- Job: one of a facing pair that lets a coaxial cable in from above, closes round it and backs the connector while it is compressed. 60,000 a year, two per tool.
- Datum: the tool's centre plane (y) and the frame's underside (z).
- Cable axis at z 11.5; jackets 6.1 and 6.9 mm.
- Turns on a 3.2 mm shoulder at y 6, z 5.1, with 2.58 mm between the rivet's head and the end wall.
- Frame floor at z 1.9; side wall from y 9.5 to 11.4, with a slot 3.4 mm wide from z 14.5 to 22.5. An 8.4 mm hole through the wall, centred at z 20.8 and 1.2 mm from the jaw's mid-plane toward the end wall, opens the slot's upper part.
- A leaf spring lies on the wall's outside and is solid up to z 18. It must shut the jaw.
- End wall behind, with a U opening 8.4 mm wide round the cable.
- Thrust along the cable: 1.85 kN on each jaw when a connector jams.
- Grit and damp.

The jaw has to be thin enough for its pivot, yet hard where a connector's sleeve presses. I blank it from C45, drill it, harden it to 44 HRC and blacken it.

At 2.28 mm thick it has 0.3 mm of play under the rivet's head. The end wall carries the thrust: round the lower half of the cable only 0.6 mm of jaw overhangs the U opening.

The pair leaves a 7.2 mm hole, clear of both jackets, under a 5.2 mm throat that is narrower than either. Sloping lead-ins above let the cable push the jaws apart. At 8° the outer edge meets the side wall, and the throat is then 7.8 mm, enough for RG6. Shut, the toe rests on the floor.

A horn reaches through the wall's slot to y 11.75. It holds the spring 0.35 mm off the wall, so the shut jaw is always pressed closed. The pivot hole is 3.3 mm.

The part in CadQuery (millimetres):

```python
"""Jaw. Here x is the brief's y, and y is its z; the thickness is centred on z = 0, along the cable."""

from math import sqrt
import cadquery as cq

WIDTH = 22.8
FRAME_T = 1.9
HALF = WIDTH / 2
AXIS_Z = 11.5
FIT = 0.1  # of a pin in a drilled hole
JAW_T = 2.28
JAW_PIVOT = (6, 5.1)
CABLE_HOLE = 7.2
THROAT = 5.2
HORN = HALF + 0.35
HORN_Z = 16.2
JAW = [(0.8, FRAME_T, 0.5), (9, FRAME_T + 0.3, 2.9), (9, 7.5, 4), (8, HORN_Z, 0.8), (HORN, HORN_Z + 0.2, 0.4), (HORN, HORN_Z + 1.8, 0.6), (6.3, 24, 1),
       (THROAT / 2, 15.6, 2), (THROAT / 2, AXIS_Z, 0), (0.3, AXIS_Z, 0), (0.3, 7, 2)]
RIVET_SHOULDER = 3.2


def outline(corners):
    """A face within corners (x, y, radius)."""
    points = [c[:2] for c in corners]
    sketch = cq.Sketch().polygon(points + points[:1])
    for x, y, radius in corners:
        if radius > 0:
            sketch = sketch.reset().vertices(cq.selectors.NearestToPointSelector((x, y, 0))).fillet(radius)
    return sketch.reset()


jaw = cq.Workplane("XY").placeSketch(outline(JAW)).extrude(JAW_T / 2, both=True)

# cable hole, with its two mouth corners rounded
jaw = jaw.cut(cq.Workplane("XY").center(0, AXIS_Z).circle(CABLE_HOLE / 2).extrude(JAW_T, both=True))
for x, side in [(THROAT / 2, 1), (0.3, -1)]:
    y = AXIS_Z + side * sqrt((CABLE_HOLE / 2) ** 2 - x ** 2)
    jaw = jaw.edges("|Z").edges(cq.selectors.NearestToPointSelector((x, y, 0))).fillet(0.6)

# rivet hole
jaw = jaw.cut(cq.Workplane("XY").center(*JAW_PIVOT).circle((RIVET_SHOULDER + FIT) / 2).extrude(JAW_T, both=True))

result = jaw
```
